Cooling air enters a kiosk counter through a hole in its floor and is lifted by a fan on a shelf. Both places need a guard that keeps out fingers, dropped screws and cable loops. One design should fit both.

- At the floor it covers a round hole of 116 mm in plywood.
- At the fan it lies on a 120 mm square frame, right above the blades.
- In both places, screws of 4.2 mm sit on a square of 105 mm.
- At least half of the 116 mm circle stays open to the air.
- Gaps are at most 8 mm wide.
- The air is indoor air, damp near the floor.
- Number: 20 a year.

Both places share the fan's 105 mm hole pattern, so one flat guard of 120 × 120 mm serves them. It is laser-cut from 1 mm galvanised sheet, which needs no paint in damp air, and tumbled so that its many edges don't cut a hand or a lead.

Eleven parallel slots, 6 mm wide at 10 mm pitch, leave bars of 4 mm. The slots shorten from 110 mm in the middle to 46 mm at the edges, so they follow the round hole and leave solid corners for the screws. Together they open about 5,660 mm², or 54% of the 116 mm circle.

The screw holes are 4.8 mm, which lets the grille settle on four screws that are never quite in place. Corners are rounded to 6 mm.

The model, in CadQuery:

```python
"""Grille."""

import math
import cadquery as cq

FAN_PITCH = 105
GRILLE_W = 120
GRILLE_T = 1

grille = (
    cq.Workplane("XY")
    .box(GRILLE_W, GRILLE_W, GRILLE_T, centered=(True, True, False))
    .edges("|Z")
    .fillet(6)
)

for k in range(-5, 6):
    slot = (
        cq.Workplane("XY")
        .center(0, 10 * k)
        .slot2D(2 * round(math.sqrt(55**2 - (10 * k) ** 2)), 6)
        .extrude(GRILLE_T)
    )
    grille = grille.cut(slot)

grille = grille.cut(
    cq.Workplane("XY")
    .rarray(FAN_PITCH, FAN_PITCH, 2, 2)
    .circle(4.8 / 2)
    .extrude(GRILLE_T)
)

result = grille
```
